Two sprockets drive the plastic track chains of each toy carrier, 100,000 a year. Please measure from the chain's centre plane and the shaft's axis.

Chain: pitch 12.5 mm. Each link has a window 4.3 mm long and 11.8 wide, next to a 3 mm bar. Its running faces lie 1.5 mm inside the pin line and reach 8.8 mm to each side. A guide horn 1.8 thick, 3.5 high and 11 wide points inward, 8 mm from the bar. Turns on carpet drag the chain sideways.

Shaft: 3 mm steel, knurled, with a 4 mm collar whose face is 12.5 mm inboard. A cap's sleeve, 5.6 mm across, comes in from outboard to 4.3 mm.

One turn should move the chain about 110 mm. Speed 75 rpm; torque 0.05 N m running and 0.15 N m at stall. Fluff will get in.

Nine teeth give 9 x 12.5 = 112.5 mm a turn and a pitch radius of 18.3 mm. The links ride on a disc of 15.6 mm radius and on the ends of nine spokes. Between the spokes the wheel is open, which leaves room for the horns.

The teeth are at most 3.4 mm thick in a 4.3 mm window, so a little fluff does not jam them. They narrow from 11 mm wide at the root to 8.6 at the tip, and lead a chain that has been dragged aside back to the middle.

ABS is stiff and grips a knurl. The bore is 2.96 mm with about 11 mm of straight seat. At stall the knurl carries 0.15 / 0.0015 = 100 N over some 100 mm², only 1 MPa.

At the inboard end the bore opens to just 3.26 mm, so a flat face remains to stop on the collar. Teeth, spokes and hub all draw one way, and the mould needs no slides.

The part in build123d (millimetres):

```python
"""Sprocket. Its teeth stand in the links' windows; the links lie on its disc and on the ends of its spokes."""

import math
from build123d import *

DRAFT = 1.0
RIB_DRAFT = 0.6
SIDES = (-1, 1)  # inboard, outboard
LINK_WINDOW = 5.8
SPROCKET_R = 15.6
SPROCKET_TEETH = 9
TOOTH = [(SPROCKET_R, 1.5), (17.4, 1.7), (18.7, 1.35), (19.7, 0.7)]  # radius, half thickness
HORN_Y = 5.5  # half the width of a link's guide horn, and of a sprocket's tooth
TIP_Y = 4.3  # both narrow to this at their tips, and lead the chain in when a turn drags it aside
DISC_IN, DISC_OUT, HUB_D, HUB_END = 6.2, 8.7, 9.0, -12.5  # along the axle, from the track's centre
HUB_LEAD, KNURL_BORE = 2.8, 2.96
SPROCKET_MOUTH = 0.15
CAP_SEAT = 4.0


def lean(height, angle=DRAFT):
    return abs(height) * math.tan(math.radians(angle))


def both(half):
    return -half, half


def block(x, y, z, draft=DRAFT, corner=0.0, edge=0.0):
    """A drafted block: x by y at z[0], narrowing toward z[1]."""
    way = math.copysign(1, z[1] - z[0])
    with BuildPart() as part:
        with BuildSketch(Plane((sum(x) / 2, sum(y) / 2, z[0]), x_dir=(1, 0, 0), z_dir=(0, 0, way))):
            if corner:
                RectangleRounded(x[1] - x[0], y[1] - y[0], corner)
            else:
                Rectangle(x[1] - x[0], y[1] - y[0])
        extrude(amount=abs(z[1] - z[0]), taper=draft)
        if edge:
            fillet(part.faces().sort_by(Axis.Z)[-1 if way > 0 else 0].edges(), edge)
    return part.part


def flared(x, y, z, draft=DRAFT, corner=0.0):
    """A drafted block: x by y at z[0], widening toward z[1]."""
    more = lean(z[1] - z[0], draft)
    return block((x[0] - more, x[1] + more), (y[0] - more, y[1] + more), z[::-1], draft, corner)


def along_y(points, y):
    """An outline in x, z, drawn through y."""
    with BuildPart() as part:
        with BuildSketch(Plane.XZ.offset(-y[0])):
            Polygon(*points, align=None)
        extrude(amount=y[1] - y[0], dir=(0, 1, 0))
    return part.part


def turned(points):
    """An outline in radius, z, turned about Z."""
    with BuildPart() as part:
        with BuildSketch(Plane.XZ):
            Polygon(*points, align=None)
        revolve(axis=Axis.Z)
    return part.part


def wheel_face(radius):
    """The outer disc from the cap's seat to its rim, as radius, z."""
    return [(3.0, CAP_SEAT), (3.1, DISC_OUT + 0.4), (radius - 8, DISC_OUT + 0.4), (radius - 0.5, DISC_OUT), (radius - 0.05, DISC_OUT - 0.5), (radius, DISC_IN)]


def wheel_slots(radius, count):
    """The ring of radial slots in a wheel's face."""
    with BuildPart() as slots:
        with PolarLocations(0, count):
            add(flared((0.65 * radius, radius - 1.9), both(0.9), (DISC_OUT - 1.1, DISC_OUT + 1), 10))
    return slots.part


def hub_bore(d, mouth):
    """A straight seat with a long lead-in at each end, as radius, z."""
    return [(d / 2 + mouth, HUB_END), (d / 2, HUB_END + HUB_LEAD), (d / 2, CAP_SEAT - HUB_LEAD), (d / 2 + 0.15, CAP_SEAT)]


def tooth_side(radius):
    """Half the width of a sprocket's tooth at this radius."""
    return HORN_Y + (TIP_Y - HORN_Y) * (radius - SPROCKET_R) / (TOOTH[-1][0] - SPROCKET_R)


root, tip = 13, TOOTH[-1][0]
with BuildPart() as tooth:
    with BuildSketch(Plane.XY.offset(DISC_IN).reverse()):
        Polygon((root, -0.8), *((r, -half) for r, half in TOOTH), *TOOTH[::-1], (root, 0.8), align=None)
    extrude(amount=2 * DISC_IN, taper=RIB_DRAFT)
    add(along_y([(r, side * tooth_side(r)) for side in SIDES for r in (root, tip)[::-side]], both(LINK_WINDOW)), mode=Mode.INTERSECT)
    with BuildSketch(Plane.XY.offset(DISC_IN + 0.5).reverse()):
        Polygon((3.6, -0.85), (11, -1.0), (SPROCKET_R - 0.1, -1.6), (SPROCKET_R, 0), (SPROCKET_R - 0.1, 1.6), (11, 1.0), (3.6, 0.85), align=None)
    extrude(amount=DISC_IN + 0.5 + DISC_OUT, taper=RIB_DRAFT)
with BuildPart() as sprocket:
    add(turned([*hub_bore(KNURL_BORE, SPROCKET_MOUTH), *wheel_face(SPROCKET_R), (HUB_D / 2, DISC_IN), (HUB_D / 2 - 0.3, HUB_END)]))
    with PolarLocations(0, SPROCKET_TEETH):
        add(tooth.part)
    add(wheel_slots(SPROCKET_R, 12), mode=Mode.SUBTRACT)

result = sprocket.part
```
